Behind the table of our milling machine the sliding way cover has to run on past the end of each rail. The customer bolts on a bracket there that continues the running surface. Two per machine, 300 a year.

Datum: the rail's top and the end face of the iron rib below it. The face has two M8 threads one above the other, 33.5 and 62.5 mm below the rail's top. A milled ledge juts out at its foot, 75 mm below the rail's top. The cover's slider is 45 mm wide, centred 6 mm to one side of the threads, and needs a surface flush with the rail.

The cover's end plate stands 155 mm out from the face and takes one M8 screw, 33.5 mm below the rail's top. The tray's rim passes below, 84 mm under the rail's top. A cover weighs about 5 kg, shared by two brackets.

The customer has no means of aligning this piece, so its height must come from machining alone. The foot is 75 mm tall and stands on the ledge, which puts the top level with the rail.

It is sawn from 30 mm thick mild steel flat and stepped on the mill. The 30 mm top lies wholly under the slider.

Between the 18 mm foot and the 40 mm head the bar is cut back to an arm 24 mm deep. That opens 97 mm behind the foot for two M8 screws and a key; a full bar would bury them. It also brings the mass from 2.7 to 1.4 kg. Half a cover, 25 N at the outer end, bends the arm with 25 × 137 / (30 × 24² / 6) = 1.2 MPa.

The head is 60 mm deep and holds the M8 thread for the end plate. The tray's rim passes under the arm with 60 mm to spare.

The model, in CadQuery:

```python
"""Rear cover guide: z = 0 is the rail's top, y = 0 the outer end that takes the end plate, y = 155 the foot's face against the rib."""

import cadquery as cq

PITCH = {3: 0.5, 4: 0.7, 5: 0.8, 6: 1, 8: 1.25, 12: 1.75, 16: 2}
TAP_DRILL = {3: 2.5, 4: 3.3, 5: 4.2, 6: 5, 8: 6.8, 12: 10.2, 16: 14}
CLEARANCE = {3: 3.4, 4: 4.5, 5: 5.5, 6: 6.6, 8: 9, 12: 13.5}
RAIL_H = 17.5
RIB_HOLES_Z = (497, 526)
BAR_W, BAR_H, BAR_ARM, BAR_HEAD = 30, 60, 24, 40
REAR_BAR_L = 155
BAR_FOOT_H = 75
BAR_FOOT_T = 18
Y_SEAT = 542

run_out = 3  # pitches of drilled hole beyond a thread

GUIDE_HOLES_Z = [z - Y_SEAT - RAIL_H for z in RIB_HOLES_Z]

length = REAR_BAR_L
foot = length - BAR_FOOT_T

bar = (
    cq.Workplane("YZ")
    .polyline([
        (0, 0),
        (0, -BAR_H),
        (BAR_HEAD, -BAR_H),
        (BAR_HEAD, -BAR_ARM),
        (foot, -BAR_ARM),
        (foot, -BAR_FOOT_H),
        (length, -BAR_FOOT_H),
        (length, 0),
    ])
    .close()
    .extrude(BAR_W / 2, both=True)
)

# end plate screw
thread = 16
bar = (
    bar.copyWorkplane(cq.Workplane("XZ", origin=(0, 0, GUIDE_HOLES_Z[1])))
    .circle(8 / 2)
    .cutBlind(-thread)
    .copyWorkplane(cq.Workplane("XZ", origin=(0, 0, GUIDE_HOLES_Z[1])))
    .circle(TAP_DRILL[8] / 2)
    .cutBlind(-(thread + run_out * PITCH[8]))
)

# foot screws
bar = (
    bar.copyWorkplane(cq.Workplane("XZ", origin=(0, length, 0)))
    .pushPoints([(0, z) for z in GUIDE_HOLES_Z])
    .circle(CLEARANCE[8] / 2)
    .cutBlind(BAR_FOOT_T + 1)
)

result = bar
```
